- Holds a capacitor and a buzzer in the nose of a small quadcopter, through hard vibration and crashes.
- Datum: centre of a window in the floor plate, at the plate's top face; y forward, z up; mm.
- The window is 9.3 across the craft and 4 along it, in a 2.5 plate. The cradle must go in from above without tools.
- Capacitor: 12.5 diameter, 16 long, 3.2 g, with a groove round it 12.3 from its closed end. It lies across the craft with its axis at y = -2.1, z = 17.6, and its closed end 9 to the left of the datum, which keeps its leads short.
- Buzzer: 9 diameter, 5.5 long, 0.8 g, with leads at one end. It lies across too, anywhere below the capacitor.
- A deck's edge lies at y = -6.2, from z = 5 to 7.5. Cover plates lie at z = 31.5.
- 5,000 a year.

Two small cans have to stay put without screws, so I let a soft piece grip them: TPU, moulded in a two-plate tool that parts through the middle, with half a degree of draft each way.

The capacitor pushes into a ring with a 12.2 mm bore, 0.3 mm tight. A small bead in the bore drops into its groove and stops it from working out sideways. The buzzer snaps into a pocket below, between two lips that leave an 8 mm opening at each end; the leads come out there. TPU stretches enough to strip both shapes from the mould. The rings' walls are 1.45 mm, with 1.25 mm left between the buzzer's pocket and the gap of the legs, and the piece is 8 mm wide.

The buzzer's ring rests on the floor plate and passes the deck's edge with 0.4 mm to spare. Under it, two legs fill the 4 mm window. Each is 1.2 mm thick with a 0.5 mm barb. The 1.6 mm gap between them lets both barbs close in by 1 mm in all as they pass through the plate.

The part in CadQuery (millimetres):

```python
"""Cradle. A ring catches the capacitor's groove, two lips the buzzer; two barbed legs snap through the floor plate.
Sketched as the craft's y, z, with the brief's datum at (39.6, 7); the program's z points to the craft's right, from the middle of the window."""

import math
import cadquery as cq

PLATE = 2.5
ARM_Z = 7  # the floor plate's top face
DRAFT = 1
SOFT_GRIP = 0.3
SOFT_RING = 0.5
CAPACITOR_AT = (37.5, 24.6)
CAPACITOR_D = 12.5
CAPACITOR_GROOVE = 12.3
CAPACITOR_X = -9
BUZZER_AT, BUZZER_D, BUZZER_LONG = (39.6, 12.8), 9, 5.5
CRADLE_WIDE, CRADLE_WALL, CRADLE_TAB, CRADLE_LEG, CRADLE_BARB = 8, 1.3, 4, 1.2, 0.5


def whole(half):
    """The corners of the right half, and their mirror images."""
    return half + [(-x, *rest) for x, *rest in reversed(half) if x]


def crossings(at, radius, x):
    """The lower and upper points where a circle crosses the upright line at x."""
    rise = math.sqrt(radius**2 - (x - at[0]) ** 2)
    return (x, at[1] - rise), (x, at[1] + rise)


y, tab = BUZZER_AT[0], CRADLE_TAB / 2
gap = tab - CRADLE_LEG
left, right = y - BUZZER_D / 2, y + BUZZER_D / 2
capacitor_r = CAPACITOR_D / 2 + CRADLE_WALL
buzzer_r = BUZZER_D / 2 + CRADLE_WALL

legs = whole([
    (BUZZER_D / 2, 0),
    (tab, 0),
    (tab, -PLATE),
    (tab + CRADLE_BARB, -PLATE),
    (tab + CRADLE_BARB, -PLATE - 0.6),
    (tab - 0.2, -PLATE - 2.4),
    (gap, -PLATE - 2.4),
    (gap, 0.2),
])
buzzer_right = crossings(BUZZER_AT, buzzer_r, right)
buzzer_left = crossings(BUZZER_AT, buzzer_r, left)
capacitor_right = crossings(CAPACITOR_AT, capacitor_r, right)
capacitor_left = crossings(CAPACITOR_AT, capacitor_r, left)

cradle = (
    cq.Workplane("XY")
    .polyline([(y + x, ARM_Z + z) for x, z in reversed(legs)])
    .lineTo(*buzzer_right[0])
    .threePointArc((y + buzzer_r, BUZZER_AT[1]), buzzer_right[1])
    .lineTo(*capacitor_right[0])
    .threePointArc((CAPACITOR_AT[0], CAPACITOR_AT[1] + capacitor_r), capacitor_left[0])
    .lineTo(*buzzer_left[1])
    .threePointArc((y - buzzer_r, BUZZER_AT[1]), buzzer_left[0])
    .close()
    .extrude(CRADLE_WIDE / 2, taper=DRAFT / 2)
    .mirror("XY", union=True)
)

ring = cq.Solid.makeTorus(
    CAPACITOR_D / 2,
    SOFT_RING,
    cq.Vector(*CAPACITOR_AT, CAPACITOR_X + CAPACITOR_GROOVE),
    cq.Vector(0, 0, 1),
)
cradle = cradle.cut(
    cq.Workplane("XY").center(*CAPACITOR_AT).circle((CAPACITOR_D - SOFT_GRIP) / 2).extrude(CRADLE_WIDE, both=True)
).union(cq.Workplane(obj=ring))

cradle = cradle.cut(
    cq.Workplane("XY").center(*BUZZER_AT).circle(BUZZER_D / 2 - SOFT_RING).extrude(CRADLE_WIDE, both=True)
).cut(
    cq.Workplane("XY").center(*BUZZER_AT).circle((BUZZER_D - SOFT_GRIP) / 2).extrude(BUZZER_LONG / 2, both=True)
)

result = cradle
```
